Methylated spirit for a walking steam model's burner is held in this small vessel, which lies on its side across the nose.
- Datum: its horizontal axis, and the frame's flat face, from which it extends.
- That end is closed by a disc, Ø24.3 × 3 mm, flush with the frame.
- A Ø4 fuel pipe enters 20 mm from the frame, pointing at the axis from 60° below horizontal on the rear side. It ends 11.7 mm from the axis.
- Spirit must never stand higher than 5.9 mm below the axis, however much is poured in. Below that level it must hold at least 2.3 ml.
- Filled by a syringe with a 1.6 mm needle.
- Room: Ø30 × 40 mm. 200 a year.

The round closing disc suggests a round tank, turned and bored from brass bar. Brass stands spirit and solders well to the disc and pipe.

The tank is Ø26 × 33 mm with a 24 mm bore, so wall and end are 1 mm thick. The mouth opens to Ø24.4 for 3 mm, which gives the disc a step to stop on and a 0.05 mm solder gap. That leaves 29 mm of length inside. Up to 6 mm from the floor the section is 88 mm², so it holds 2.6 ml.

A Ø4 overflow in the rear wall, 20° below horizontal, has its lower edge at that level. It is always open, so overfilling shows at once and runs out.

The pipe's hole is Ø4.05. A Ø2 filling hole lies straight opposite, on the upper front, so both are drilled on one line. Eight grooves, 0.3 mm deep, decorate the outside and leave 0.7 mm of wall.

The model, in build123d:

```python
"""Tank. Its axis is z, from the frame's face at z = 0; +x is to the rear and +y is up. The filling hole lies opposite the pipe's hole; the overflow's lower edge is 6 above the floor."""

from math import cos, radians, sin
from build123d import *

SOLDER_GAP = 0.05
END_CHAMFER = 0.7
TANK_D = 26
TANK_L = 33
TANK_BORE, TANK_END, TANK_CAP_D, TANK_CAP_T = 24, 1, 24.4, 3
TANK_GROOVES, TANK_GROOVE = [start + 2 * k for start in (4, 23) for k in range(4)], (0.7, 0.3)
FILL_D = 2
FILL_AT = 20
OVERFLOW_D, OVERFLOW_ANGLE, OVERFLOW_AT = 4, -20, 14  # always open, in the back of the tank: fill until the spirit shows there
PIPE_D = 4
PIPE_SLOPE = 60
UP = (Align.CENTER, Align.CENTER, Align.MIN)


def polar(radius, angle):
    return Vector(radius * cos(radians(angle)), radius * sin(radians(angle)))


def half_section(*points):
    """The section of a turned piece through (diameter, z), to be revolved about z."""
    return Face(Wire.make_polygon([(d / 2, 0, z) for d, z in points]))


def groove(diameter, z, width, depth):
    """The section of a square groove with its middle at z."""
    return half_section((diameter, z - width / 2), (diameter, z + width / 2), (diameter - 2 * depth, z + width / 2), (diameter - 2 * depth, z - width / 2))


def rims(part, diameter):
    """The circular edges of that diameter, lowest first."""
    return part.edges().filter_by(GeomType.CIRCLE).filter_by(lambda e: abs(2 * e.radius - diameter) < 1e-4).sort_by(Axis.Z)


TANK_HOLES = [(PIPE_D + SOLDER_GAP, -PIPE_SLOPE, FILL_AT), (FILL_D, 180 - PIPE_SLOPE, FILL_AT), (OVERFLOW_D, OVERFLOW_ANGLE, OVERFLOW_AT)]

with BuildPart() as tank:
    Cylinder(TANK_D / 2, TANK_L, align=UP)
    chamfer(rims(tank, TANK_D)[-1], END_CHAMFER)
    Cylinder(TANK_BORE / 2, TANK_L - TANK_END, align=UP, mode=Mode.SUBTRACT)
    Cylinder(TANK_CAP_D / 2, TANK_CAP_T, align=UP, mode=Mode.SUBTRACT)
    for z in TANK_GROOVES:
        revolve(groove(TANK_D, z, *TANK_GROOVE), Axis.Z, mode=Mode.SUBTRACT)
    for diameter, angle, z in TANK_HOLES:
        with Locations(Plane((0, 0, z), z_dir=polar(1, angle))):
            Cylinder(diameter / 2, TANK_D, align=UP, mode=Mode.SUBTRACT)

result = tank.part
```
